The top plate of a six-rotor aircraft (100 a year) carries a 5.3 kg battery and takes 0.8 kN in its plane from each 46 mm wide arm hinge; its twelve sides lie 251 mm from centre between arms, 243 at them. From centre, x forward, arms at 30° and every 60°: M4 screws at radii 205 and 237, ±19 across each arm, and (±19, ±118), (50, ±55), (−120, ±55), (−19, ±68); M3 at (143, ±61), (181, ±61), (±62, ±211), (−190, ±26), and at 60°, 120°, 240°, 300° on radius 194.5, 0 and ±75 across. Catches pivot on M3 threads at (±90, ±223), their 3 mm studs circling from (±79.2, ±221.1) to (±80, ±227.6); 24 mm latches pass beyond radius 218, wall tabs 3×1.8 at radius 238, ±20 across, between arms, a 20×40 plug at (−190, 0), 20 mm straps at (−85 and 15, ±75), and a driver to terminals at (−126, ±10). Standoffs, ribs and webs under the screws make a box of this plate and the lower one; the plates then see 21 MPa for each g, and the hardest landing brings 13 g.

The hinges' load lies in the plane. The battery's, 5.3 × 9.81 × 13 = 0.68 kN in the hardest landing, acts across it, but goes into the standoffs, ribs and webs below, so thin sheet will do. At 1.2 mm, 0.8 kN over a hinge's 46 mm is about 15 MPa, half of it in a 12 mm band beside a window is about 28, and each of its four M4 screws bears on the edge with 200 / (4 × 1.2) = 42 MPa. The hardest landing rules, with 13 × 21 = 273 MPa: 6061-T6 yields at about 275, 7075-T6 at about 500. So I choose 7075-T6 for strength at low mass, laser-cut, because the plate is all outline and holes, then anodised.

Screws get clearance holes of 4.5 and 3.4 mm. The sheet is too thin for a good M3 thread, so the catches' pivots get 4.2 mm holes for clinch nuts, drilled to size. The nuts must be the hardened stainless kind, as common ones are too soft to clinch in 7075-T6. Each stud runs in a curved slot whose ends stop the catch open and shut.

The latches pass through notches 26 mm wide, open to the rim. A 20 × 40 mm window lets a driver reach the terminals. Strap slots are 26 × 6 mm, with room for edge trim. Large rounded windows between the screw lines save mass; bands remain from hinge to hinge and round the battery's screws.

The part in FreeCAD (millimetres):

```python
"""Upper plate."""

import math
import FreeCAD as App
import Part
from FreeCAD import Vector

CLEAR = {2: 2.4, 2.5: 2.9, 3: 3.4, 4: 4.5, 5: 5.5}
SIDES = (1, -1)


def polar(radius, angle):
    return radius * math.cos(math.radians(angle)), radius * math.sin(math.radians(angle))


def turn(point, angle, origin=(0, 0)):
    """A point of a sketch, turned about its origin and then moved there. A corner radius is kept."""
    cos, sin = polar(1, angle)
    return (origin[0] + point[0] * cos - point[1] * sin, origin[1] + point[0] * sin + point[1] * cos, *point[2:])


def corners(x, y, centre=(0, 0)):
    return [(centre[0] + i * x, centre[1] + j * y) for i in SIDES for j in SIDES]


AZIMUTHS = range(30, 360, 60)  # of the arms, from the nose
BELLY, BAY = 595, 50  # underside of the lower plate, room between the two
BELLY_T, PLATE = 1, 1.2
FLOOR = BELLY + BELLY_T
CEILING = FLOOR + BAY
ARM_ROOT = 250
ARM_Z = CEILING - 20.5
BRIDGE_BACK = -36
BASE_SCREW_Y, BASE_REAR_SCREW = 19, -45
BASE_TOP_SCREWS = [(x, s * BASE_SCREW_Y) for x in (BASE_REAR_SCREW, -13) for s in SIDES]
LATCH_HEAD_HALF = 12
BODY_ROWS = [(FLOOR, 247, 239.5), (ARM_Z, 258, 247.5), (CEILING, 251, 243)]
TAB_X, TAB_L, TAB_Y, RIB = 238, 3, 20, 1.8
WEB_AT = 201
WEB_ANGLES = (60, 120, 240, 300)
WEB_NUTS = [(-6.5, y) for y in (-75, 0, 75)]
WEB_SCREWS = [turn((WEB_AT + x, y), a) for a in WEB_ANGLES for x, y in WEB_NUTS]
RIB_FROM = 68
RIB_TO = 118
LEG_SCREWS = corners(BASE_SCREW_Y, RIB_TO)
TRAY_X = -35  # puts the centre of mass under the rotors' centre
TRAY_SCREWS = corners(85, 55, (TRAY_X, 0)) + [(-BASE_SCREW_Y, s * RIB_FROM) for s in SIDES]
STRAP_X = (TRAY_X - 50, TRAY_X + 50)
STRAP_SLOT = (26, 6)
TRIM_T = 1
BATTERY = (200, 150, 88)
STRAP_EDGE = BATTERY[1] / 2 - TRIM_T  # of the slots in the deck
PLUG_AT = (-190, 0)
PLUG = (20, 40)
PLUG_POLE = 10
PLUG_SCREWS = [(0, 26), (0, -26)]
HANGER_Y = 61
HANGER_TOP_SCREWS = (143, 181)
HANGER_POSTS = [(x, s * HANGER_Y) for x in HANGER_TOP_SCREWS for s in SIDES]  # M3 standoffs tie the camera gimbal's hangers to this plate and the lower one
CATCH_X, CATCH_Y, CATCH_OPEN, CATCH_STUD, CATCH_STUD_D, CATCH_STUD_PLAY = 90, 223, 35, (11, 190), 3, 0.2  # the stud (radius, angle) runs in a slot of the deck
CATCH_SCREWS, CLINCH_HOLE, RIM_STOPS = corners(CATCH_X, CATCH_Y), 4.2, corners(62, 211)  # a post screwed on at each rim stop keeps the canopy's rim on the peg of its catch
POWER_X = -107
POLE_X = 19
BOOT_D = 17
CUT_Z, CUT_H = -1, PLATE + 2  # the cutters stand out on both sides of the plate


def at_arms(points):
    """Points given from an arm's root, at all six arms."""
    return [turn((ARM_ROOT + x, y), a) for a in AZIMUTHS for x, y in points]


def body_outline(row, inset=0):
    between, at_arm = row[1] - inset, row[2] - inset
    half = 2 * at_arm - math.sqrt(3) * between
    return [turn((between, s * half), a) for a in range(0, 360, 60) for s in (-1, 1)]


def circles(points, d):
    return [Part.makeCylinder(d / 2, CUT_H, Vector(x, y, CUT_Z)) for x, y in points]


def rectangle(length, width, radius=0, centre=(0, 0), angle=0):
    """A cutter with rounded corners, turned about its own centre."""
    box = Part.makeBox(length, width, CUT_H, Vector(-length / 2, -width / 2, CUT_Z))
    if radius:
        box = box.makeFillet(radius, [e for e in box.Edges if e.BoundBox.ZLength > CUT_H / 2])
    return box.rotated(Vector(0, 0, 0), Vector(0, 0, 1), angle).translated(Vector(centre[0], centre[1], 0))


def tab_slots():
    return [rectangle(TAB_L + 0.4, RIB + 0.4, 0, turn((TAB_X, y), a), a)
            for y in (TAB_Y, -TAB_Y) for a in range(0, 360, 60)]


def stud_slot(x, y):
    """Its ends stop the rim catch there, shut and open."""
    (radius, shut), spare = CATCH_STUD, math.degrees(CATCH_STUD_PLAY / CATCH_STUD[0])
    first, middle, last = shut - spare, shut - CATCH_OPEN / 2, shut - CATCH_OPEN + spare
    half = CATCH_STUD_D / 2 + CATCH_STUD_PLAY

    def point(r, angle, beyond=0):
        u, v = turn((r, beyond), angle)
        return Vector(x + u * x / CATCH_X, y + v * y / CATCH_Y, CUT_Z)

    inner, outer = radius - half, radius + half
    arcs = [
        Part.Arc(point(outer, first), point(outer, middle), point(outer, last)),
        Part.Arc(point(outer, last), point(radius, last, -half), point(inner, last)),
        Part.Arc(point(inner, last), point(inner, middle), point(inner, first)),
        Part.Arc(point(inner, first), point(radius, first, half), point(outer, first)),
    ]
    return Part.Face(Part.Wire([a.toShape() for a in arcs])).extrude(Vector(0, 0, CUT_H))


outline = [Vector(x, y, 0) for x, y in body_outline(BODY_ROWS[2])]
plate = Part.Face(Part.makePolygon(outline + outline[:1])).extrude(Vector(0, 0, PLATE))

cutters = [rectangle(-2 * BRIDGE_BACK - 6, 2 * LATCH_HEAD_HALF + 2, 3, polar(ARM_ROOT, a), a) for a in AZIMUTHS]  # for the latches
cutters += tab_slots()
cutters += circles(at_arms(BASE_TOP_SCREWS) + LEG_SCREWS + TRAY_SCREWS, CLEAR[4])
cutters += circles([turn(p, 0, PLUG_AT) for p in PLUG_SCREWS] + HANGER_POSTS + WEB_SCREWS + RIM_STOPS, CLEAR[3])
cutters += circles(CATCH_SCREWS, CLINCH_HOLE)
cutters += [stud_slot(*at) for at in CATCH_SCREWS]
cutters.append(rectangle(PLUG[0] + 0.4, PLUG[1] + 0.4, 2, PLUG_AT))
cutters += [rectangle(*STRAP_SLOT, 1, (x, s * (STRAP_EDGE + STRAP_SLOT[1] / 2))) for x in STRAP_X for s in SIDES]
for x, size in ((TRAY_X, (152, 110, 20)), (100, (76, 92, 14)), (POWER_X - POLE_X, (BOOT_D + 3, 2 * PLUG_POLE + BOOT_D + 3, 9))):  # windows, the last for the rear terminals
    cutters.append(rectangle(*size, (x, 0)))
for a in AZIMUTHS:
    across, wide = {30: (12, 40), 90: (0, 40), 270: (0, 40), 330: (-12, 40)}.get(a, (0, 60))  # the front ones keep off the hangers' posts
    cutters.append(rectangle(52, wide, 14, turn((165, across), a), a))
cutters += circles([polar(148, a) for a in WEB_ANGLES], 70)
cutters += circles([(195, 0)], 78)
cutters += circles([(x, s * y) for x, y in ((92, 70), (-199, 52)) for s in SIDES] + [(-158, 0)], 28)

result = plate.cut(cutters)
Part.show(result)
```
